This wall crosses a small vehicle's chassis and carries the castors at one end. Two per vehicle make 80 a year; the work is indoors. Datum: middle of the bottom edge, y across, z up, mm.

- It is welded to the floor plate at z 0. The side skins' inner faces are at y ±338.5.
- Two rails, 40 wide and 15 high, run over it lengthwise, from y ±298.5 to ±338.5, undersides at z 245.6. Everything ends at z 260.6, under a flat tray.
- A castor shelf is welded to one face at z 76 to 84, with gussets at y ±235 up to z 250. A cross rail, 30 wide and 10 high, backs the top edge and runs on between the two lengthwise rails.
- Each castor may put 2,000 N on the shelf, 100 mm from the wall.
- M4 screws at y ±140 and ±280, z 163.6, hold two motor drivers on one of the two walls and a sounder on the other.
- A flat bundle of cables up to 192 wide passes at the top, under the cross rail, 13 to 37 below the tray.

The castors try to tear the shelf off the wall. One gives 2,000 N × 0.1 m = 200 N m, and over a gusset 167 mm high that becomes a push of 1.2 kN near the top edge. The backing rail takes that push, so the wall can stay a flat plate. I use 3.42 mm S235, laser-cut and welded in.

The plate is 660 mm wide, which keeps it 8 mm clear of each skin. Its upper corners are stepped down to z 245.6, so that the lengthwise rails sit on it and can be welded there. A notch 230 × 40 mm in the middle of the top edge passes the cables, well inside the gussets at y ±235.

Two windows, 250 × 86 and 200 × 56 mm, open the middle of the wall. The lower one ends at z 68.6, which leaves 7 mm of wall under the castor shelf for the weld along its underside. Only 10 mm higher, the window would reach 3 mm up behind the shelf, and leave no wall for that weld over nearly 200 mm. Between the window and the floor plate, 12.6 mm of wall remain. The driver holes lie 15 mm outside the upper one. They are tapped M4 straight into the plate, which gives nearly five turns of thread.

CAD program (CadQuery, mm):

```python
"""Bulkhead, drawn flat: x is the brief's y, y is its z, and the thickness runs along z.

The heights in the constants count from the ground, 29.42 under the brief's datum.
"""

import cadquery as cq

T_SKIN = 1.52
T_FRAME = 3.42
SIDES = (-1, 1)  # near side first
HALF_W = 340
BODY_TOP = 290
INNER_W = HALF_W - T_SKIN
FLOOR_Z = 26
FLOOR_TOP = FLOOR_Z + T_FRAME
BULKHEAD_W = 330
CABLE_NOTCH, WALL_WINDOW, LOW_WINDOW = (230, 40), (250, 86, 193), (200, 56, 70)  # width, height, z; the low one leaves 7 under the castor shelf for its weld
TOP_RAIL = (40, 15)
TOP_RAIL_Y, TOP_RAIL_Z = INNER_W - TOP_RAIL[0] / 2, BODY_TOP - TOP_RAIL[1]
DRIVER_Y, DRIVER_Z, DRIVER_SPAN = 210, 193, 140


def rounded(length, width, r, at=(0, 0)):
    return cq.Workplane("XY").center(*at).rect(length, width).extrude(T_FRAME).edges("|Z").fillet(r)


fixings = [(side * DRIVER_Y + end * DRIVER_SPAN / 2, DRIVER_Z) for side in SIDES for end in SIDES]
d = 4

top, ledge, inner = BODY_TOP - FLOOR_TOP, TOP_RAIL_Z - FLOOR_TOP, TOP_RAIL_Y - TOP_RAIL[0] / 2
wall = (
    cq.Workplane("XY")
    .polyline([(-BULKHEAD_W, 0), (BULKHEAD_W, 0), (BULKHEAD_W, ledge), (inner, ledge), (inner, top), (-inner, top), (-inner, ledge), (-BULKHEAD_W, ledge)])
    .close()
    .extrude(T_FRAME)
    .cut(rounded(CABLE_NOTCH[0], 2 * CABLE_NOTCH[1], 15, (0, top)))
)
for w, h, z in (WALL_WINDOW, LOW_WINDOW):
    wall = wall.cut(rounded(w, h, 12, (0, z - FLOOR_TOP)))
wall = (
    wall.faces(">Z")
    .workplane(origin=(0, 0, T_FRAME))
    .pushPoints([(y, z - FLOOR_TOP) for y, z in fixings])
    .hole(d)
)

result = wall
```
